Please design the skeleton of a robot finger's first link. It holds a gearmotor and the hinge that the motor drives. X runs from the knuckle's axis (x 0) to the fingertip, Z out of the back.

- Root piece: face at x 14.2, spigot 11.96 x 0.9 mm, M1.6 screws at y ±4.4, z ±6.2. The finger swings past a neighbour, so stay within 12.8 mm of width at the face, widening to 14 mm at x 19.
- Gearmotor: 12 x 25 mm, face at x 39.4, with a pocket for an M2 set screw 2 mm behind it.
- Hinge axis: x 47, along Y. Bearings 5 x 8 x 2 mm at y -4.7 to -2.7 and, in a 12.28 mm lid, y 4 to 6.4. An 11.5 mm wheel enters from +Y. The pinion's cradle is 7.2 mm across, and an 8 x 0.3 mm thrust washer lies on the motor's face.
- Next link: fork inside y ±6.55, ears of 6 mm radius, 0 to 100°. Its heels, 5 mm past the axis and 5 to 6 mm above it, at y ±1.6 to ±4, must stop 1° beyond straight.
- Two snap-on skins leave 15.6 mm of width and 16.4 of height. An M1.6 screw at x 41.3 also holds the one on the back. A 17 x 9 mm circuit board sits on the back.

Peak: 0.64 N m at the hinge, 1.6 N m at the root. 1,600 a year.

Motor, pinion and bearings must share one set of axes, so they all sit in one block. I mill and bore it from 7075-T6, which also carries the motor's heat away, and anodise it.

The body is a tube, 14.6 x 13.6 mm outside, with a 12 mm bore. The cradle's seat is bored from the same end, so pinion and motor line up. Walls are 0.8 mm over and under the motor and 1.3 mm at the sides. At the root it narrows to about 12.8 mm, which leaves only 0.4 mm on each side of the bore, and grows to 15.4 mm high, which makes room for the four threads. The 1.6 N m pulls the two screws on one side with about 65 N each, or 91 N if it acts sideways.

In front is a barrel of 6.8 mm radius, closed at its sides but for the lid's 12.3 mm opening, through which the wheel goes in, and a 7 mm hole for the wheel's hub. The -Y side is set back to y -5.1 and leaves room for a sensor and a coiled lead. A lug on top meets the next link's heels 1° past straight.

A groove 0.5 mm deep in each side takes the skins' beads. The set screw enters at a palm-side corner, where the metal is thickest.

CAD program (CadQuery, mm):

```python
"""Proximal frame."""

import math
import cadquery as cq

LOCK_AT = 2
SLIP = 0.02
SEAT_LEAD = 0.2  # where a wall is thin
WASHER = 0.3
GRADES = 0.05
WASHERS = {"Large": (4, 8)}
STOP_MARGIN = 1  # degrees from the straight end of a range to its metal stop
LUG_HALF, HEEL_REACH, LEAD_NOTCH = 4, 5, 1.6  # half width of the stop on a barrel; X of the middle link's heels that meet it; half width of the way for a motor's lead
SENSOR_ANGLE, SENSOR_POCKET, SEAT_WALL = 125, 0.75, 0.4  # where a hinge's sensor lies, how deep it is sunk, and the wall that is left round the bearing
LIP = 0.4
SWING_GAP = 0.3
YOKE_REAR = 11.5
YOKE_FRONT = 14.2
CATCH_GROOVE = (2.6, 0.5)
SPLIT_STEP = (9, 0.6)
SLEEVE_DRAFT = 0.6
WAIST = ((YOKE_REAR - 1, 6.25), (13.2, 6.25), (19, 7), (20.3, 10.4))  # X and half width of a finger's root, which swings past the next knuckle
ROOT_BOSS = (19, 7.7)  # end and half height of the frame where a finger's yoke is screwed on
PITCH = {1.6: 0.35, 2: 0.4}

# The large hinge and the finger motor
bearing, seats, radius, lid = (5, 8, 2), (-2.7, 4), 6.8, 12.3
motor_face, ear_r, travel, cradle = 7.6, 6, 100, 7.2
motor_d = 12

# The proximal link
length, start, half, high, corner = 47, YOKE_FRONT, 7.3, 6.8, 9
split, screws = (3.5, 22), (4.4, 6.2)
stop, stop_top = HEEL_REACH, 5.9

# The barrel is set back on its -Y side, where sensor and harness lie.
near, far = seats[0] - bearing[2] - LIP, seats[1] + bearing[2] + LIP
cradle_floor = bearing[1] / 2 + SEAT_WALL  # the floor of the cradle's seat in the frame, clear of the hinge's bearing
face = length - motor_face


def swing_line(reach, z):
    """How far behind a hinge a link must end at height z, to clear an edge that lies reach from the next link's axis."""
    over = math.radians(max(travel - 90, 0))
    return (reach + SWING_GAP) / math.cos(over) - min(z, 0) * math.tan(over)


def sleeve_draft(x):
    """What a drafted face has gained at x, counted from the step in the seam."""
    return (x - length + SPLIT_STEP[0]) * math.tan(math.radians(SLEEVE_DRAFT))


def catch_edge(x, side):
    """A point on the upper or lower edge of the groove for the beads, which tapers with their draft."""
    return x, split[0] + side * (CATCH_GROOVE[0] / 2 + sleeve_draft(x))


def rounded(points, r):
    """A polygon with all its corners rounded."""
    return cq.Sketch().polygon([*points, points[0]]).vertices().fillet(r)


def tap(d, depth, at, way):
    """A threaded hole with its core's run-out and drill point."""
    r = d / 2
    core, run_out = r - PITCH[d] / 2, depth + 2 * PITCH[d]
    tip = run_out + core * math.tan(math.radians(20))
    hole = (
        cq.Workplane("XZ")
        .polyline([(0, 0), (r, 0), (r, depth), (core, depth), (core, run_out), (0, tip)])
        .close()
        .revolve(360, (0, 0, 0), (0, 1, 0))
    )
    return hole.val().moved(cq.Plane(at, normal=way).location)


# Body, with the boss and waist at its root
rear = length - swing_line(ear_r, 0)
body = (
    cq.Workplane("XZ")
    .polyline([(start, -high), (length - swing_line(ear_r, -high), -high), (rear, 0), (rear, high), (start, high)])
    .close()
    .extrude(half, both=True)
)
boss = cq.Workplane("XY").box(ROOT_BOSS[0] - start, 2 * half, 2 * ROOT_BOSS[1]).translate(((start + ROOT_BOSS[0]) / 2, 0, 0))
waist = (
    cq.Workplane("XY")
    .polyline([*WAIST, (WAIST[0][0], WAIST[-1][1])])
    .close()
    .extrude(12, both=True)
)
body = body.union(boss).cut(waist).cut(waist.mirror("XZ"))
body = body.intersect(cq.Workplane("YZ").circle(corner).extrude(length))

# Barrel
barrel = (
    cq.Workplane("XZ", origin=(0, near, 0))
    .moveTo(face - 1, -radius)
    .lineTo(length, -radius)
    .threePointArc((length + radius, 0), (length, radius))
    .lineTo(face - 1, radius)
    .close()
    .extrude(near - far)
)

# Stop on the barrel
a = math.radians(STOP_MARGIN)
heel = [(length + stop * math.cos(a) - z * math.sin(a), stop * math.sin(a) + z * math.cos(a)) for z in (0, stop_top)]
lug = (
    cq.Workplane("XZ")
    .polyline([(length, 0), *heel, (heel[1][0] - 2 * (radius - heel[1][1]), radius), (length, radius)])
    .close()
    .extrude(LUG_HALF, both=True)
)
body = body.union(barrel).union(lug)

# The corner of the barrel that is sunk, so that the flex's coil passes over the sensor
a, back, top = math.radians(SENSOR_ANGLE), -swing_line(ear_r, 0), radius + 5
pocket = rounded(
    [
        (back, (cradle_floor - back * math.cos(a)) / math.sin(a)),
        ((cradle_floor - top * math.sin(a)) / math.cos(a), top),
        (back, top),
    ],
    1.05,
)
body = body.cut(cq.Workplane("XZ", origin=(length, near, 0)).placeSketch(pocket).extrude(-SENSOR_POCKET))

# Grooves for the sleeve's beads
groove = rounded(
    [catch_edge(x, side) for x, side in ((split[1] - 1.1, -1), (length - 3, -1), (length - 3, 1), (split[1] - 1.1, 1))],
    1.05,
)
for y in (half - CATCH_GROOVE[1], -half):
    body = body.cut(cq.Workplane("XZ", origin=(0, y, 0)).placeSketch(groove).extrude(-CATCH_GROOVE[1]))

# Way for the motor's lead
body = body.cut(cq.Workplane("XY").box(1, 2 * LEAD_NOTCH, corner).translate((start + 0.5, 0, corner / 2)))

# Seats of the motor, its washer and the cradle
washer_r, washer_end = (WASHERS["Large"][1] + 0.2) / 2, face + WASHER + GRADES
motor_bore = (
    cq.Workplane("XY")
    .polyline(
        [
            (start, 0),
            (start, motor_d / 2),
            (face, motor_d / 2),
            (face, washer_r),
            (washer_end, washer_r),
            (washer_end, cradle / 2),
            (length - cradle_floor, cradle / 2),
            (length - cradle_floor, 0),
        ]
    )
    .close()
    .revolve(360, (0, 0, 0), (1, 0, 0))
)

# Seats of the lid and the bearing
lid_r, bearing_r = lid / 2, (bearing[1] + SLIP) / 2
hinge_bore = (
    cq.Workplane("XY", origin=(length, 0, 0))
    .polyline(
        [
            (0, half),
            (lid_r + SEAT_LEAD + half - far, half),  # the lid's lead-in runs on into the step beside it
            (lid_r, far - SEAT_LEAD),
            (lid_r, seats[1]),
            (lid_r - 0.25, seats[1]),
            (lid_r - 0.25, seats[0]),
            (bearing_r + SEAT_LEAD, seats[0]),
            (bearing_r, seats[0] - SEAT_LEAD),
            (bearing_r, seats[0] - bearing[2]),
            ((bearing[1] - 1) / 2, seats[0] - bearing[2]),
            ((bearing[1] - 1) / 2, near),
            (0, near),
        ]
    )
    .close()
    .revolve(360, (0, 0, 0), (0, 1, 0))
)
body = body.cut(motor_bore).cut(hinge_bore)

# Sleeve screw
body = body.cut(tap(1.6, 4.3, (face + 1.9, 0, high), (0, 0, -1)))

# Set screw in the palm-side corner, over the gearhead
a = math.radians(-132)
out_y, out_z = -math.sin(a), math.cos(a)
body = body.cut(tap(2, 4, (face - LOCK_AT, corner * out_y, corner * out_z), (0, -out_y, -out_z)))

# Yoke screws
for s in (1, -1):
    for t in (1, -1):
        body = body.cut(tap(1.6, 3.6, (start, s * screws[0], t * screws[1]), (1, 0, 0)))

result = body
```
